Keep water out of the battery compartment of a pocket meter rated IP57. The joint is a plug in an oval mouth, and the seal sits round the plug.

- Groove in the plug: 2.0 mm wide, its root an oval of 33.1 × 18.7 mm with corners of about 4 mm radius and nearly flat long sides.
- Mouth of the housing: 35.4 × 21.0 mm inside, concentric with the root. It narrows slightly inwards, so at the seal, 2 mm below the rim, the radial gap is about 1.13 mm.
- The mouth's edge has a 0.4 mm lead-in chamfer.
- The housing's wall is plastic, only 1.8 mm thick, and must not be spread.
- Pressure: 0.01 N/mm², from a metre of water outside or warmed air inside.
- The owner pulls the plug out and pushes it back at each change of cells.
- 0 to 50 °C, fresh, salt or pool water.
- 30,000 a year.

A pressure of 0.01 N/mm² is low, so the difficulty is the thin wall and not the water. A soft silicone of 30 Shore A presses lightly enough not to spread the mouth, and still fills the gap.

The cord is round, 1.5 mm thick. In a 1.13 mm gap it is squeezed by 0.37 mm, about a quarter. Its section of 1.77 mm² fills about 78% of the 2.0 × 1.13 mm groove, which leaves the rubber room to bulge sideways. Seated on the root, the cord stands 0.35 mm proud of the mouth's wall at the rim, just within the 0.4 mm chamfer, so it is led in and not cut.

The ring is compression moulded to the oval of the groove, 34.25 × 19.85 mm along the middle of the cord. It then lies in place on the long flat sides without being pulled into shape. It is slightly smaller than the root, so it stays on the plug when the cap is off.

CAD program (OpenSCAD, mm):

```openscad
// Cap seal.

$fn = 96;

WIDTH = 39;
DEPTH = 24.6;
// arcs of the cross-section
CROWN_R = 110;
SIDE_R = 30;
CORNER_R = 7;
BODY_WALL = 1.8;
CAP_CORD = 1.5;
CAP_GLAND = 1.15;

ARC_STEPS = 24; // facets along each arc

// Centre of the round corner that touches both the side and the crown.
function corner_centre(width, depth, y = 0, n = 12) =
    let (
        x = width / 2 - SIDE_R + sqrt(pow(SIDE_R - CORNER_R, 2) - y * y),
        next_y = depth / 2 - CROWN_R + sqrt(pow(CROWN_R - CORNER_R, 2) - x * x)
    )
    n <= 1 ? [x, next_y] : corner_centre(width, depth, next_y, n - 1);

// The housing's cross-section: crowned front and back, bowed sides, round corners.
// Counterclockwise arcs, each [centre, radius, start angle, end angle].
function section(width, depth = DEPTH, inset = 0) =
    let (
        crown = CROWN_R - inset,
        side = SIDE_R - inset,
        corner = CORNER_R - inset,
        side_x = width / 2 - SIDE_R,
        crown_y = depth / 2 - CROWN_R,
        c = corner_centre(width, depth),
        x = c[0],
        y = c[1],
        a = atan2(y, x - side_x),
        b = atan2(y - crown_y, x)
    )
    [
        [[side_x, 0], side, -a, a],
        [[x, y], corner, a, b],
        [[0, crown_y], crown, b, 180 - b],
        [[-x, y], corner, 180 - b, 180 - a],
        [[-side_x, 0], side, 180 - a, 180 + a],
        [[-x, -y], corner, 180 + a, 180 + b],
        [[0, -crown_y], crown, 180 + b, 360 - b],
        [[x, -y], corner, 360 - b, 360 - a]
    ];

// Round cord swept along a closed chain of tangent arcs.
module cord(path, d) {
    sides = $fn;
    rings = len(path) * ARC_STEPS;
    points = [
        for (arc = path, i = [0 : ARC_STEPS - 1], j = [0 : sides - 1])
            let (
                angle = arc[2] + (arc[3] - arc[2]) * i / ARC_STEPS,
                t = 360 * j / sides,
                r = arc[1] + d / 2 * cos(t)
            )
            [
                arc[0][0] + r * cos(angle),
                arc[0][1] + r * sin(angle),
                d / 2 * sin(t)
            ]
    ];
    faces = [
        for (i = [0 : rings - 1], j = [0 : sides - 1])
            let (
                next_i = (i + 1) % rings,
                next_j = (j + 1) % sides
            )
            [
                i * sides + j,
                i * sides + next_j,
                next_i * sides + next_j,
                next_i * sides + j
            ]
    ];
    polyhedron(points = points, faces = faces, convexity = 4);
}

module seal() {
    cord(section(WIDTH, DEPTH, BODY_WALL + CAP_GLAND / 2), CAP_CORD);
}

seal();
```
